A NEMA 23 motor hangs beside a machine's deck and drives a cross shaft through a coupling. Design the piece that holds it. Datum: the deck's top and left edge, on the shaft's line; x to the right, y to the rear, z up.

- Shaft axis at z = 39, along x.
- Motor face at x = -40, body to the left: 57 mm square, 38.1 mm pilot, M4 bolts on a 47.14 mm square.
- Coupling: 29 mm across, from x = -36 to -3. It centres the motor before the bolts are tightened, so the mount must not.
- Deck threads: M4 at (9, -20) and (9, 19).
- A post stands from x = 21 onward.
- Load: 2 N m of torque, either way, and 1.4 kg of motor.
- 300 a year.

The motor's face is square to the deck, so an angle with one fold does the job. I take 4 mm structural steel S355, laser cut and folded. The motor's weight acts about 85 mm from the deck's edge, which is 14 N x 85 mm = 1.2 N m on a foot 62 mm wide: 7 MPa. The thickness is there for stiffness. The foot screws sit 9 mm in from the deck's edge, so the weight pulls each with about 66 N. They are 39 mm apart, so the 2 N m of torque adds about 51 N to one of them.

The coupling sets the alignment, so the openings are loose: 39 mm round the 38.1 mm pilot and 4.5 mm for the M4 bolts. The bolts' nuts sit inside the angle, where the lower pair clears the bend.

The upright is 70 mm high, just above the motor. The foot ends at x = 17, 4 mm before the post. Black powder coat finishes it.

The part in build123d (millimetres):

```python
"""Y motor mount."""

import math
from build123d import *

UP = (0, 0, 1)
RIGHT = (1, 0, 0)
BACK = (0, 1, 0)
CUT, BOTH = Mode.SUBTRACT, (-1, 1)
CLEAR = {2: 2.4, 2.5: 2.9, 3: 3.4, 4: 4.5, 5: 5.5}
AXLE_Z = 39
NEMA23_HOLES = 47.14
NEMA23_PILOT = 38.1
Y_MOTOR_X, MOUNT_T, MOUNT_SCREWS = -40, 4, [(9, -20), (9, 19)]


def outline(corners):
    """A sketch through corners (u, v) or (u, v, radius)."""
    points, runs = [Vector(c[0], c[1]) for c in corners], []
    for k, (p, corner) in enumerate(zip(points, corners)):
        if len(corner) > 2 and corner[2]:
            a, b = (points[k - 1] - p).normalized(), (points[(k + 1) % len(points)] - p).normalized()
            half = math.acos(a.dot(b)) / 2
            back = corner[2] / math.tan(half)
            runs.append((p + a * back, p + (a + b).normalized() * corner[2] * (1 / math.sin(half) - 1), p + b * back))
        else:
            runs.append((p,))
    with BuildSketch() as sketch:
        with BuildLine():
            for run, following in zip(runs, runs[1:] + runs[:1]):
                if len(run) == 3:
                    ThreePointArc(*run)
                if (following[0] - run[-1]).length > 1e-6:
                    Line(run[-1], following[0])
        make_face()
    return sketch.sketch


def skins(line, t):
    """Both faces of a strip that lies left of a line; a corner's third number is its inside radius, else one thickness."""
    points, near, far = [Vector(c[0], c[1]) for c in line], [], []
    ways = [(b - a).normalized() for a, b in zip(points, points[1:])]
    for p, corner, a, b in zip(points, line, ways[:1] + ways, ways + ways[-1:]):
        q, turn = p + Vector(-a.Y - b.Y, a.X + b.X) * (t / (1 + a.dot(b))), a.cross(b).Z
        r = corner[2] if len(corner) > 2 else t
        near.append((p.X, p.Y, (r + t * (turn > 0)) * (abs(turn) > 1e-9)))
        far.append((q.X, q.Y, (r + t * (turn < 0)) * (abs(turn) > 1e-9)))
    return near, far


def strip(line, t):
    """The section of a bent strip."""
    near, far = skins(line, t)
    return outline(near + far[::-1])


def grid(w, h, u=0, v=0):
    """The corners of a w x h pattern about (u, v)."""
    return sorted({(u + i * w / 2, v + j * h / 2) for i in BOTH for j in BOTH})


def on_z(z, spots):
    return [(x, y, z) for x, y in spots]


def on_x(x, spots):
    return [(x, y, z) for y, z in spots]


def prism(sketch, axis, a, b, mode=Mode.ADD):
    """Extrudes a sketch from a to b along an axis; it is drawn in (y, z), (x, z) or (x, y)."""
    plane, way = {"X": (Plane.YZ.offset(a), RIGHT), "Y": (Plane.XZ.offset(-a), BACK), "Z": (Plane.XY.offset(a), UP)}[axis]
    extrude(plane * sketch, amount=b - a, dir=way, mode=mode)


def boss(d, length, spots=((0, 0, 0),), way=UP, mode=Mode.ADD):
    with Locations(*[Location(Plane(spot, z_dir=way)) for spot in spots]):
        Cylinder(d / 2, length, align=(Align.CENTER, Align.CENTER, Align.MIN), mode=mode)


def holes(d, depth, spots=((0, 0, 0),), way=UP):
    boss(d, depth, spots, way, CUT)


def nema23(u, v):
    return grid(NEMA23_HOLES, NEMA23_HOLES, u, v)


with BuildPart() as p:
    prism(strip([(Y_MOTOR_X, AXLE_Z + 31), (Y_MOTOR_X, 0), (17, 0)], MOUNT_T), "Y", -31, 31)
    holes(NEMA23_PILOT + 0.9, MOUNT_T, [(Y_MOTOR_X, 0, AXLE_Z)], RIGHT)  # NEMA 23; the coupling centres the motor before it is bolted
    holes(CLEAR[4], MOUNT_T, on_x(Y_MOTOR_X, nema23(0, AXLE_Z)), RIGHT)
    holes(CLEAR[4], MOUNT_T, on_z(0, MOUNT_SCREWS))

result = p.part
```
